Please do the screw cap for a 10 litre drone tank that holds pesticide. Heights are from the rim of the tank's neck, positive upward.

The neck has an M76 × 2 external thread from −11 to about −3 mm, and an 82 mm flange whose top is at −14. Its rim is a narrow bead of 70 mm diameter. A flat rubber gasket, 64 × 75.6 × 2 mm, lies in the cap, and the bead sinks 0.3 mm into it when closed. It should stay in the cap when the cap is off.

The pump draws 3.2 litres a minute, so air must get in. The duckbill valve for this pushes into a 5 mm hole in a wall 5 mm thick. People open the cap with wet gloves at every refill. 200 a year.

Polypropylene resists the chemicals and doesn't tend to seize on a plastic thread. At 200 a year a turned cap avoids an unscrewing mould; only the grips need milling.

The cap is 84 mm across, which leaves a 4 mm wall outside the thread. Inside it is 15 mm deep. With the gasket pressed to 1.7 mm the skirt ends 0.7 mm above the flange, so the gasket always seats first. Thread engagement is about 8 mm, or four turns.

Above the thread a relief of 76.4 mm gives the tool its run-out and makes room for the gasket. The thread's crests stand at about 73.8 mm, smaller than the gasket, so it can't drop out.

The roof is 3 mm thick, raised to 5 mm in the middle for the valve. Twelve flutes, 1.2 mm deep, give gloved fingers a hold and leave at least 2.6 mm of wall.

The part in FreeCAD (millimetres):

```python
"""Filler cap; z = 0 is the skirt's open end, 13.3 mm below the neck's rim when the cap is closed."""

import math
import FreeCAD as App
import Part
from FreeCAD import Vector


def sin(degrees):
    return math.sin(math.radians(degrees))


def cos(degrees):
    return math.cos(math.radians(degrees))


def polar(r, degrees):
    return (r * cos(degrees), r * sin(degrees))


NECK_THREAD = (76, 2)
CAP_D = 84
CAP_H = 18
CAP_TOP = 3
CAP_FLUTES = 12
CAP_FLUTE = (10, 1.2)
CAP_FLUTE_Z = 4
CAP_VENT = 5


def half_section(points):
    """The closed outline of a round piece: (radius, z) for the z axis."""
    corners = [Vector(r, 0, z) for r, z in points]
    return Part.Face(Part.makePolygon(corners + corners[:1]))


CAP_ROOF = CAP_H - CAP_TOP
CAP_OUTSIDE = [(CAP_D / 2, 0), (CAP_D / 2, CAP_H - 1.5), (CAP_D / 2 - 1.5, CAP_H), (12, CAP_H), (10, CAP_H + 2)]
CAP_INSIDE = [(CAP_VENT / 2, CAP_H + 2), (CAP_VENT / 2, CAP_ROOF), (NECK_THREAD[0] / 2 + 0.2, CAP_ROOF), (NECK_THREAD[0] / 2 + 0.2, CAP_ROOF - 4.15), (NECK_THREAD[0] / 2, CAP_ROOF - 4.15), (NECK_THREAD[0] / 2, 0)]
CAP_FLUTE_AT = [polar(CAP_D / 2 + CAP_FLUTE[0] - CAP_FLUTE[1], 360 * k / CAP_FLUTES) for k in range(CAP_FLUTES)]

cap = half_section(CAP_OUTSIDE + CAP_INSIDE).revolve(Vector(0, 0, 0), Vector(0, 0, 1), 360)
for x, y in CAP_FLUTE_AT:
    cap = cap.cut(Part.makeCylinder(CAP_FLUTE[0], CAP_H, Vector(x, y, CAP_FLUTE_Z)))

result = cap.removeSplitter()
Part.show(result)
```
